Between the three jaws of an air gripper, a cover has to keep dirt and fingers off the moving wedge below. It lies flush in a round recess 30.6 mm across and 1.21 mm deep. The jaws stand at 120° and pass up through it; each is 8 mm wide, and its inner end comes to 10 mm from the centre when closed and then moves outward. Three M3 countersunk screws, heads 5.5 mm across, stand midway between the jaws on a 22 mm circle, and must not stand proud. Their tapped holes are countersunk to 3.8 mm at the recess's floor. The moving parts stop 0.2 mm below the recess's floor. There is no load beyond handling, the air is indoor air, and 2,000 a year are wanted.

Flush in a 1.21 mm recess means 1.2 mm sheet as it comes. Stainless 304 needs no coating in indoor air. Laser cutting suits 2,000 a year without a press tool; the plate is then countersunk in a jig, tumbled and polished.

The disc is 30 mm across, 0.3 mm clear of the recess all round. Three notches 8.8 mm wide leave 0.4 mm on each side of a jaw. They end 9 mm from the centre, 1 mm short of a closed jaw, and their corners are rounded to 0.5 mm.

The countersinks are 6.3 mm across, as an M3 head to ISO 7046 may have a rim of 0.4 mm. Countersinks of 5.8 mm have room for rims of only 0.15 mm, and such a head would stand 0.25 mm proud in them. The holes below them are 4.7 mm, which leaves a 0.4 mm land under the cone instead of a knife edge.

The heads' cones are still 3.88 mm across at the recess's floor. On the tapped holes' 3.8 mm mouths they would catch before they held the plate, and such a head would stand 0.04 mm proud. The body's designer is therefore asked to open these mouths from 3.8 to 4.3 mm, which clears the cones by 0.2 mm all round.

CAD program (build123d, mm):

```python
"""Centre plate."""

import math
from build123d import *

JAW_ANGLES = (0, 120, 240)
BOLT_ANGLES = (60, 180, 300)
PLATE_D = 30
PLATE_T = 1.21
NOTCH_W, NOTCH_R, NOTCH_CORNER = 8.8, 9, 0.5
SCREW_CIRCLE = 22
SCREW_HEAD_D, SCREW_RIM = 5.5, 0.4  # the most that ISO 7046 allows
SCREW_SINK_D = SCREW_HEAD_D + 2 * SCREW_RIM
SCREW_HOLE = 4.7  # leaves a land under the countersink
OUTWARD = (Align.MIN, Align.CENTER)


def polar(r, angle, z=0):
    return (r * math.cos(math.radians(angle)), r * math.sin(math.radians(angle)), z)


with BuildPart() as plate:
    with BuildSketch() as blank:
        Circle(PLATE_D / 2)
        with PolarLocations(NOTCH_R, len(JAW_ANGLES)):
            Rectangle(PLATE_D / 2, NOTCH_W, align=OUTWARD, mode=Mode.SUBTRACT)
        fillet(blank.vertices(), NOTCH_CORNER)
    extrude(amount=PLATE_T)
    with Locations(*[polar(SCREW_CIRCLE / 2, angle, PLATE_T) for angle in BOLT_ANGLES]):
        CounterSinkHole(SCREW_HOLE / 2, SCREW_SINK_D / 2, PLATE_T, 90)

result = plate.part
```
